Top member of the fixed frame of an outward-opening wooden window. It ties two posts together, guides the sash's upper hinge and closes the top against rain.

- Frame: 800 mm wide, 70 mm deep. Measure from mid-length, the weather face and the top edge, downward.
- Posts: one at each end, flush with end and faces, 65 mm wide (50 mm over the front 49 mm), with square tops. Each top is bored for two 10 x 50 mm dowels, 20 mm from the head's end, and two 5 x 90 mm screws, 35 mm from it; both pairs lie 22 and 52 mm back.
- Sash when shut: 45 mm thick, flush in front, top edge 39 mm down. The visible gap above it is to be 4 mm.
- Seal: 9 mm wide, on a face 49 mm back, reaching down to 50 mm.
- Hinge track: 300 x 20 mm with 4 mm corner radii, seated 30.5 mm down, centred 199 mm towards the hinge side and 22.5 mm back. Its 4 x 25 mm screws lie 59, 222 and 309 mm from mid-length.
- Forces: about 40 N sideways from the sash's weight, and 380 N along the track, at its middle screw, when a gust throws the sash open.
- Rain from above; 600 needed yearly.

The head runs over the posts, so that their end grain is covered from above.

- **Section:** a 35 mm face gives the 4 mm gap over the sash. Behind it a stop hangs 15 mm lower and 21 mm thick, and takes the seal.
- **Post notches:** the stop is cut away for 65 mm at each end, so the square post tops meet one flat surface.
- **Corner holes:** two countersunk screw holes and two 10 mm dowel bores at each end. The bores go 26 mm into the 35 mm face, so 9 mm stays closed above them.
- **Track seat:** 4.5 mm deep, with 0.2 mm of play all round. Its corners are rounded to match the track, so a router finishes them. Three pilots take the track's screws, of which the middle one carries the 380 N.

It is made of pine. Planed stock is crosscut, then routed and drilled from the outside and the inside; rebate, notches and seat all open to the inside.

The model, in FreeCAD:

```python
"""Head, drawn upside down: z runs downward from its top edge, and the hinge side lies toward -x."""

import FreeCAD as App
import Part
from FreeCAD import Vector
from math import cos, radians, sin, sqrt

WIDTH = 800
DEPTH = 70
HEAD_FACE = 35
JAMB_FACE = 50
EASE = 3  # radius of the planed edges
STOP = 15  # height of the stop that the sash shuts on
CORNER_IN, DOWEL_IN, CORNER_Y = 35, 20, (22, 52)  # corner screws and dowels, from the ends and from the weather face
DOWEL_D = 10
DOWEL_BORE = 26
GAP = 4
SASH_T = 45
STRIP_GAP = 4
FRAME_SCREW = (5, 90)
HINGE_PILOT = (2.8, 24)
FRAME_CLEAR = 5.5
SWING = 90
CRANK, LINK = 80, 180  # from the shoe's pivot to the link's rivet on the sash, and on to its stud in the track
TRACK_L, TRACK_W, TRACK_H, TRACK_R, TRACK_END = 300, 20, 4.5, 4, 10  # it ends so far behind the pivot
LEAF_W = 14
LEAF_T = 2.5
SHOE_L = 18
WASHER = 0.5
END_SCREWS = (30, 280)
SEAT_PLAY = 0.2
FLOAT = 0.5  # the lower shoe carries the sash; the upper one hangs clear of its track's floor
REBATE = SASH_T + STRIP_GAP
JAMB_W = JAMB_FACE + STOP
SASH_W = WIDTH - 2 * (JAMB_FACE + GAP)
HINGE_X, HINGE_Y = (SASH_W - LEAF_W) / 2, SASH_T / 2  # the pivot, when shut
STACK = TRACK_H + LEAF_T + 2 * WASHER  # from the track's seat to the sash's edge
HEAD_SEAT = HEAD_FACE + GAP - STACK - FLOAT
TRACK_SEAT = (TRACK_L + 2 * SEAT_PLAY, TRACK_W + 2 * SEAT_PLAY, TRACK_R + SEAT_PLAY)  # length, width, corner radius
TRACK_AT = TRACK_L / 2 - TRACK_END


def both(spacing):
    return [-spacing / 2, spacing / 2]


def shoe_travel(angle):
    """How far the shoes have slid when the sash stands open at this angle."""
    a = radians(angle)
    return CRANK * (1 - cos(a)) + LINK - sqrt(LINK**2 - (CRANK * sin(a)) ** 2)


def from_pivot(closing, *reaches):
    """Points on a hinge's line; closing is the way along x to the closing side."""
    return [(closing * (reach - HINGE_X), HINGE_Y) for reach in reaches]


STOP_AT = shoe_travel(SWING) + SHOE_L  # the stop is as long as the shoe, and held by the track's middle screw
TRACK_SCREWS = (END_SCREWS[0], STOP_AT, END_SCREWS[1])
CORNER_HOLES, DOWEL_HOLES = ([(x, y) for x in both(WIDTH - 2 * inset) for y in CORNER_Y] for inset in (CORNER_IN, DOWEL_IN))


def edges_along(shape, axis):
    return [e for e in shape.Edges if abs(e.tangentAt(e.FirstParameter).dot(axis)) > 0.999]


def member(length, depth, height, face, rebate):
    profile = [(0, 0), (depth, 0), (depth, height), (rebate, height), (rebate, face), (0, face), (0, 0)]
    outline = Part.makePolygon([Vector(-length / 2, y, z) for y, z in profile])
    body = Part.Face(outline).extrude(Vector(length, 0, 0))
    eased = [
        e
        for e in edges_along(body, Vector(1, 0, 0))
        if min(abs(e.CenterOfMass.y), abs(e.CenterOfMass.y - depth)) < 0.001
    ]
    return body.makeFillet(EASE, eased)


def pocket(middle, length, width, corner, z, depth):
    x, y = middle
    block = Part.makeBox(length, width, depth, Vector(x - length / 2, y - width / 2, z))
    return block.makeFillet(corner, edges_along(block, Vector(0, 0, 1)))


def bores(points, diameter, depth, z):
    """Blind holes that go from z toward the top edge."""
    return [Part.makeCylinder(diameter / 2, depth, Vector(x, y, z - depth)) for x, y in points]


head = member(WIDTH, DEPTH, HEAD_FACE + STOP, HEAD_FACE, REBATE)

# notches for the jambs
for x in both(WIDTH - JAMB_W):
    head = head.cut(Part.makeBox(JAMB_W, DEPTH, STOP, Vector(x - JAMB_W / 2, 0, HEAD_FACE)))

# corner screws, countersunk in the top edge
for x, y in CORNER_HOLES:
    shank = Part.makeCylinder(FRAME_CLEAR / 2, HEAD_FACE + STOP, Vector(x, y, 0))
    sink = Part.makeCone(FRAME_SCREW[0], 0, FRAME_SCREW[0], Vector(x, y, 0))
    head = head.cut(shank).cut(sink)

# the seat of a hinge's track and the bores for the dowels
head = head.cut(pocket(from_pivot(1, TRACK_AT)[0], *TRACK_SEAT, HEAD_SEAT, STOP))
head = head.cut(bores(from_pivot(1, *TRACK_SCREWS), *HINGE_PILOT, HEAD_SEAT))
head = head.cut(bores(DOWEL_HOLES, DOWEL_D, DOWEL_BORE, HEAD_FACE))

result = head.removeSplitter()
Part.show(result)
```
